Needed: 12,000 wheels a year for the slow end of a servo's gearbox, each driven at about 108 rpm by a 14-tooth pinion (module 0.4, profile shift +0.4) at 13.2 mm centres and passing up to 0.73 N m to a pinion on its own axis. That pinion offers a toothed stub, 19 teeth of module 0.6 cut down to 11 mm, from z 13.1 to 17.1 above the gearbox deck. The output shaft stands 16.2 mm away on the other side, with a wheel that ends at z 12.5, a 9.2 mm neck above it, and a 14 mm bearing from z 18. Round that bearing the gearbox cover's roof lies at z 17.8, over the wheel.

Centres of 13.2 mm call for 52 teeth, with a shift of -0.4 to match the driver. The wheel is then 21.3 mm across and passes the output shaft's neck with nearly 1 mm of room.

Its height is caught between the output wheel and the cover's roof. A rim 4 mm thick leaves 0.6 mm below and 0.7 mm above. The tooth force is 0.73 / 0.0104 = 70 N, or roughly 110 MPa at the root on that width, which heat-treated 42CrMo4 carries easily without case-hardening.

So the wheel is turned from bar in its final hardness, and no quench follows to distort the broached hole. The hole copies the stub's teeth and is 0.03 mm tight on their tips: the teeth carry the torque, the press keeps the wheel in place. A dish 1.2 mm deep in the upper face leaves a 2.8 mm web round the stub.

The part in build123d (millimetres):

```python
"""Third gear; z 0 is its lower face, 13.1 above the gearbox deck."""

import math
from collections import namedtuple
from build123d import *

BACKLASH, CLOSE_BACKLASH = 0.03, 0.02  # taken off each gear's tooth; the less in the last two meshes
Gear = namedtuple("Gear", "module teeth shift backlash angle", defaults=(0, BACKLASH, 20))
WHEEL_3 = Gear(0.4, 52, -0.4, CLOSE_BACKLASH)
PINION_3 = Gear(0.6, 19, 0, CLOSE_BACKLASH)


def tip_d(gear):
    return gear.module * (gear.teeth + 2 + 2 * gear.shift)


STUB_PRESS, STUB_PLAY = 0.03, 0.02  # a stub of shortened teeth in its wheel: on the diameter, on flanks and roots
GEAR_EDGE = 0.15
STUB_3_D = 11
WHEEL_3_T = 4
DISH_D, DISH_FLOOR_D, DISH_DEPTH = 16.2, 14, 1.2


def polar(radius, angle):
    return radius * math.cos(angle), radius * math.sin(angle)


def toothed(gear, outside=None, play=0):
    """Involute teeth, the first on +x; outside sets their tip diameter, and play is added on flanks and roots."""
    pressure = math.radians(gear.angle)
    pitch = gear.module * gear.teeth / 2
    base, tip = pitch * math.cos(pressure), (outside or tip_d(gear)) / 2
    root = pitch - gear.module * (1.25 - gear.shift) + play
    thick = gear.module * (math.pi / 2 + 2 * gear.shift * math.tan(pressure)) - gear.backlash + 2 * play

    def half(radius):
        roll = math.acos(min(base / radius, 1))
        return thick / (2 * pitch) + math.tan(pressure) - pressure - math.tan(roll) + roll

    radii = (root, (root + tip) / 2, tip)
    step = 2 * math.pi / gear.teeth
    with BuildSketch() as outline:
        with BuildLine():
            for k in range(gear.teeth):
                rise = [polar(r, k * step - half(r)) for r in radii]
                fall = [polar(r, k * step + half(r)) for r in radii]
                ThreePointArc(*rise)
                ThreePointArc(rise[-1], polar(tip, k * step), fall[-1])
                ThreePointArc(*fall)
                ThreePointArc(fall[0], polar(root, (k + 0.5) * step), polar(root, (k + 1) * step - half(root)))
        make_face()
    return outline.sketch


def stub_hole(pinion, stub_d):
    """The broached hole that takes a pinion's stub."""
    return toothed(pinion, stub_d - STUB_PRESS, STUB_PLAY)


def turned(outline):
    """A half section of (diameter, z) corners, to revolve about z."""
    with BuildSketch(Plane.XZ) as section:
        Polygon(*[(d / 2, z) for d, z in outline], align=None)
    return section.sketch


def wheel_outline(gear, thickness):
    d, e = tip_d(gear), GEAR_EDGE
    return [(d - 2 * e, 0), (d, e), (d, thickness - e), (d - 2 * e, thickness)]


def wheel(gear, outline, hole):
    section, teeth, height = turned(outline), toothed(gear, tip_d(gear) + 0.1), max(z for d, z in outline)
    with BuildPart() as part:
        revolve(section, Axis.Z)
        extrude(teeth, amount=height, dir=(0, 0, 1), mode=Mode.INTERSECT)
        extrude(hole, amount=height, dir=(0, 0, 1), mode=Mode.SUBTRACT)
    return part.part


dish = [(DISH_D, WHEEL_3_T), (DISH_FLOOR_D, WHEEL_3_T - DISH_DEPTH), (0, WHEEL_3_T - DISH_DEPTH)]

result = wheel(WHEEL_3, [(0, 0), *wheel_outline(WHEEL_3, WHEEL_3_T), *dish], stub_hole(PINION_3, STUB_3_D))
```
